Pressure gauges are fitted to a calibrator by hand, and each dial must end up facing the operator. The connector must therefore pull the gauge down on its seal while the gauge itself stays still. Heights are from the sealing face of the fixed adapter.

- Adapter, stainless: M24 x 1.5 left-hand male thread from 0 down to -15 mm, where a hexagon 27 mm across flats begins.
- Gauge: M20 x 1.5 right-hand male stem, 17 mm long, with a wider hexagon above. The stem's end face must reach height 0.
- It must still seat the gauge if it was first run up to four turns on to the adapter.
- Gas at 3 bar inside a 14.3 mm seal lifts the gauge with 48 N.
- Tightened by bare hand, many times a day, in a clean room-temperature laboratory.

200 a year are needed.

Opposite threads answer the dial problem. One turn moves the nut 1.5 mm down the adapter and draws the gauge 1.5 mm into the nut, so the gauge descends 3 mm without rotating.

The nut is turned from brass C360, which does not gall on stainless threads that are undone daily. Chrome plating takes the wear of hands. The rim is 55 mm across and knurled for grip, with 2.5 mm chamfers.

Inside are 12 mm of M24 left-hand thread, a 3 mm relief of 24.4 mm, and 8 mm of M20 thread. The relief lets all 15 mm of the adapter's thread enter, so the nut can run right down to the hexagon.

That makes the four-turn start work. The gauge then begins 17 mm above its seat and needs 5.7 more turns. The nut finishes 0.5 mm above the hexagon, with its whole M20 thread engaged. The total height of 23 mm fits between the two hexagons, which are 32 mm apart.

The part in CadQuery (millimetres):

```python
"""Coupling nut. Its rim is diamond knurled on the lathe, but drawn smooth.

z runs up from the nut's lower end. ADAPTER_TOP alone is measured from the underside of the adapter's flange,
which puts the sealing face, the brief's height 0, at 45.
"""

import cadquery as cq


class Thread:
    def __init__(self, d, pitch, start, end):
        self.d, self.pitch, self.start, self.end = d, pitch, start, end


ADAPTER_TOP = Thread(24, 1.5, 30, 45)
ADAPTER_FACE = ADAPTER_TOP.end
COUPLING_D = 55
COUPLING_H = 23
COUPLING_LOWER, COUPLING_RELIEF = Thread(24, 1.5, 0, 12), 24.4  # left-handed; the relief lets the nut run down to the hexagon
TEST_PORT = Thread(20, 1.5, COUPLING_H, ADAPTER_FACE - ADAPTER_TOP.start)  # M20 x 1.5 gauge connection


def cylinder(d, start, end):
    return cq.Workplane("XY").workplane(offset=start).circle(d / 2).extrude(end - start)


nut = (
    cylinder(COUPLING_D, 0, COUPLING_H)
    .edges("%CIRCLE")
    .chamfer(2.5)
    .cut(cylinder(TEST_PORT.d, 0, COUPLING_H))
    .cut(cylinder(COUPLING_LOWER.d, COUPLING_LOWER.start, COUPLING_LOWER.end))
    .cut(cylinder(COUPLING_RELIEF, COUPLING_LOWER.end, TEST_PORT.end))
)

result = nut
```
